One small bush is wanted for two jobs in a hopping robot, four a robot and eight a year.

Job A, a stub axle on a servo's flat face:
- It carries a ball bearing, 5 × 13 × 4 mm, whose inner ring is 7.6 mm across.
- An M3 screw and washer hold bush and inner ring to the face.
- The disc round the bearing has a 0.5 mm lip beneath it, with an 11 mm bore, and must clear the face by 0.5 mm.
- Radial load: 400 N in the hardest landing.

Job B, a dowel for a motor coil:
- An M3 screw clamps the bush end-on to the coil's base, through a 5.03 mm hole in a 2.9 mm plastic floor.
- Under the floor lie a 0.5 mm shim ring and a disc spring, 10 × 5.2 × 0.4 mm and 0.7 mm high when free. The bush must press the spring in by 0.2 mm.

Both jobs come down to a 5 mm journal, a shoulder and a hole for an M3 screw.

In job A the bearing must start 0.5 + 0.5 = 1.0 mm off the face, so the shoulder is 1.0 mm thick. At 7 mm across it touches only the inner ring. The journal is 3.9 mm long, 0.1 mm short of the ring, so that the washer clamps the ring and not the bush.

In job B the same 3.9 mm takes the 2.9 mm floor and the 0.5 mm shim, and leaves 0.5 mm for a spring 0.7 mm high. That is the 0.2 mm asked for, so one piece serves both.

It is turned from 303 stainless, which cuts cleanly and needs no coat on a fitted diameter. Journal, shoulder and the 3.2 mm bore are cut in one chucking and so run true. Without help from the screw, 400 N at 2 mm from the shoulder bends the journal at 78 MPa.

The part in build123d (millimetres):

```python
"""Idler axle. The same bush serves as the coil's sleeve."""

from build123d import *

BREAK = 0.3
HORN_GAP = 0.5
IDLER_BEARING = (5, 13, 4)  # 695, shielded
IDLER_LIP = 0.5
AXLE_SHOULDER_D = 7
AXLE_BORE = 3.2
ON_BASE = (Align.CENTER, Align.CENTER, Align.MIN)


def rims(part, z, d):
    """The round edges of that diameter at that height."""
    return [e for e in part.edges().filter_by(GeomType.CIRCLE) if abs(e.radius - d / 2) < 0.01 and abs(e.arc_center.Z - z) < 0.01]


AXLE_SHOULDER = HORN_GAP + IDLER_LIP
AXLE_L = AXLE_SHOULDER + IDLER_BEARING[2] - 0.1  # short of the ring, so that the washer clamps it

with BuildPart() as axle:
    Cylinder(IDLER_BEARING[0] / 2, AXLE_L, align=ON_BASE)
    chamfer(rims(axle, AXLE_L, IDLER_BEARING[0]), BREAK)
    Cylinder(AXLE_SHOULDER_D / 2, AXLE_SHOULDER, align=ON_BASE)
    Hole(AXLE_BORE / 2)

result = axle.part
```
